- Two of these per engine turn the pushrods' lift into valve strokes of 7 mm, on a 3,000 rpm diesel. That makes 6,000 a year.
- Datum: the axis of the rocker shaft, 11.96 across. There the rocker has 14.2 mm between a pedestal and a clip.
- Valve: a stem 7 across, whose tip stands 34 to one side and 6 below the axis when shut.
- Pushrod: 33.9 to the other side. Its cup's floor lies 11 below the axis and takes an M6 ball-ended adjusting screw, locked by a nut from above.
- Decompressor, over the exhaust valve only: a 9.95 mm shaft, 32 out and 10.2 above the axis. In running its flat lies 7.2 above the axis. Turned a quarter, it must press the valve about 0.6 open.
- Peak load at each end: 110 N of spring, 380 N of gas (5 bar assumed) and 420 N of inertia, 0.9 kN.
- Oil mist.

Each stroke bends the rocker, so it is forged in 42CrMo4, then faced, reamed, drilled and tapped. One shape serves both valves.

- **Arms:** 34 and 33.9, so the valve follows the tappet's 7 mm nearly one to one. The web is 7 thick and deepens from 7 at the tips to about 14 at the hub, as the bending does. Beside the hub it sees 0.9 kN x 23.5 mm / 200 mm³ = about 106 MPa. Sharp inside corners would invite laps in the forging and raise that stress, so the web has radii of about 2 at hub and boss and 1 at the valve end. On top, where the valve end rises from the web by only about 25°, it needs none.
- **Valve pad:** a cylinder of radius 6 whose centre is level with the shaft. Over the whole lift its contact slides only 34 x (1 - cos 11.9°) = 0.7 mm on the stem. It is induction-hardened.
- **Top of the valve end:** 6 above the axis. It clears the decompressor's flat by about 1, and is pressed down when the shaft's round side turns to it.
- **Hub:** 14 wide, with a honed 12 mm bore, for 0.04 of play on the shaft. From its ends alone, this steel bore would draw too little oil mist through so small a gap. So a 3 mm oil hole is drilled down through the hub's top into the bore, before honing; valve and pushrod both push the rocker up, so the play is open there.
- **Pushrod end:** a boss tapped M6, faced on top for the lock nut.

The model, in OpenSCAD:

```openscad
// Rocker.

$fn = 96;

SHAFT_CENTRES = 90;
CAM_ANGLE = 30;
VALVE_Y = 10;
VALVE_TIP = 292;
ROCKER_Y = 44;
ROCKER_Z = 298;
STOCK = 1.2;
eps = 0.01;
$grow = 0;  // how much larger a forged body is drawn all round, for its blends

CAM = SHAFT_CENTRES * [cos(CAM_ANGLE), sin(CAM_ANGLE)];

ROCKER_W = 14;
PIVOT_D = 12;
OIL_HOLE_D = 3;
VALVE_ARM = VALVE_Y - ROCKER_Y;
ROD_ARM = CAM[0] - ROCKER_Y;
PAD_R = ROCKER_Z - VALVE_TIP;
LASH_SEAT = 6;

// Stands a sketch in (y, z) up, with its height along x.
module along_x() {
    rotate([90, 0, 90]) children();
}

// Half the section of a round forged body, with its size on the parting plane.
module parted_profile(r, half, draft, edge) {
    steps = $fn / 6;
    centre = [r - (half - edge) * tan(draft) - edge / cos(draft), half - edge];
    upper = concat(
        [[0, 0], [r, 0]],
        [for (i = [0 : steps])
            let (a = draft + (90 - draft) * i / steps)
            centre + edge * [cos(a), sin(a)]],
        [[0, half]]
    );
    hull() {
        polygon(upper);
        mirror([0, 1]) polygon(upper);
    }
}

// A forged body round circles [u, v, r] that has its size on the parting plane.
module parted(circles, half, draft = 5, edge = 1.5) {
    hull()
        for (c = circles)
            translate([c[0], c[1], 0])
                rotate_extrude()
                    parted_profile(c[2] + $grow, half + $grow, draft, edge + $grow);
}

module rod_boss() {
    rotate_extrude()
        intersection() {
            offset(r = 1 + $grow) offset(delta = -1)
                polygon([[-6, -5.6], [6, -3.6], [6, LASH_SEAT + 1], [-6, LASH_SEAT + 3]]);
            translate([0, -10]) square([10, 25]);
        }
}

module hub() {
    along_x() parted([[0, 0, 10.5]], ROCKER_W / 2 + STOCK);
}

module valve_end() {
    along_x() parted([[VALVE_ARM, -3, 4], [VALVE_ARM, 2, 4]], 4.5);
}

module web() {
    along_x() parted([[VALVE_ARM + 1, 2.2, 3.5], [0, -0.5, 8], [ROD_ARM - 3, 1, 3.5], [0, 0.5, 8]], 3.5);
}

// Rounds the inside corners between two forged bodies: as one grows, the other shrinks back, and
// what they share fills the corner. It is drawn coarser than the rest, to keep the model quick.
module blend(r) {
    steps = 4;
    $fn = 24;
    for (i = [0 : steps - 1])
        hull()
            for (a = [i, i + 1] * 90 / steps)
                intersection() {
                    let ($grow = r * (1 - cos(a))) children(0);
                    let ($grow = r * (1 - sin(a))) children(1);
                }
}

// The origin is on the shaft.
module rocker_forging() {
    hub();
    valve_end();
    web();
    translate([0, ROD_ARM, 0]) rod_boss();

    blend(2) {
        hub();
        web();
    }
    blend(2) {
        translate([0, ROD_ARM, 0]) rod_boss();
        web();
    }
    // a web that is 1 lower on top, so that the blend leaves the decompressor's face as it is
    blend(1) {
        valve_end();
        along_x() parted([[VALVE_ARM + 1, 1.7, 3], [0, -0.5, 8]], 3.5);
    }
}

module face_both(d, width) {
    along_x()
        for (z = [-width, width / 2])
            translate([0, 0, z]) cylinder(d = d, h = width / 2);
}

difference() {
    rocker_forging();

    face_both(24, ROCKER_W);

    // the pad that bears on the valve
    along_x()
        linear_extrude(height = 10, center = true)
            difference() {
                translate([VALVE_ARM - 4.5, -9]) square([9, 4.4]);
                translate([VALVE_ARM, 0]) circle(r = PAD_R);
            }

    // pivot bore
    along_x() cylinder(d = PIVOT_D, h = ROCKER_W + 2, center = true);

    // oil hole, from the hub's top into the bore
    cylinder(d = OIL_HOLE_D, h = 11);

    // seat and tapped hole of the lash screw
    translate([0, ROD_ARM, LASH_SEAT]) {
        cylinder(d = 14, h = 4);
        translate([0, 0, -14]) cylinder(d = 6, h = 14 + eps);
    }
}
```
